Two 17.5 kg lead batteries stand side by side on the 3 mm steel floor of a robot's hull and must not wander on slopes or bumps. Each is 138 mm wide, 229 mm long and 208 mm high. From the middle of the pair, the hull's side walls lie 155 mm to each side, a bulkhead 123 mm behind and the front wall 118 mm ahead. Foam pads, squeezed to 2 mm, take up the scatter of the cases at the sides and rear. Two M6 rods, 146 mm to each side of the middle, pull a clamp down on the batteries and need an anchor here; they carry 175 N each if the robot overturns. The bay is dry, and 20 robots are built a year.

The front wall already stops the batteries 3.5 mm ahead of them, so the frame only has to hold three sides. It is a U, open to the front, laser-cut from 8 mm S235 and welded to the floor.

Its opening is 280 mm wide, which leaves the 2 mm for foam on each side, and its rear edge does the same behind. The outside stays 0.4 mm short of side walls and bulkhead, so it drops in and finds its own place before welding. That leaves side bars of 14.6 mm and a rear bar of 6 mm.

Only the two front ends are welded to the floor itself. The outer edge is out of the torch's reach there, and a 3 mm fillet along the inner edge would stand in the foam's 2 mm. So each side bar is also welded to the side wall along its top edge, with a short 3 mm fillet ahead of the rod and another behind it.

The thickness has two uses. It is a kerb high enough to catch the batteries' feet, and it gives the M6 rods 8 mm of thread, so nothing has to pass through the hull's floor. At 175 N a rod the threads are barely loaded.

CAD program (CadQuery, mm):

```python
"""Battery frame."""

import cadquery as cq

SIDES = (-1, 1)
thin_t = 2
sheet_t = 3
plate_t = 5
heavy_t = 8
hull_x = 160
hull_in = hull_x - plate_t
bulkhead_y, battery_y, battery_size, rod_x = 193, 319, (138, 229, 208), 146

w, l, _ = battery_size
opening = (
    cq.Workplane("XY")
    .rect(2 * (w + thin_t), l + 2 * thin_t)
    .extrude(heavy_t)
    .edges("|Z")
    .fillet(4)
)

result = (
    cq.Workplane("XY")
    .box(2 * hull_in - 0.8, l - 20, heavy_t, centered=(True, False, False))
    .translate((0, bulkhead_y + sheet_t + 0.4 - battery_y, 0))
    .cut(opening)
    .pushPoints([(s * rod_x, 0) for s in SIDES])
    .circle(6 / 2)
    .cutThruAll()
)
```
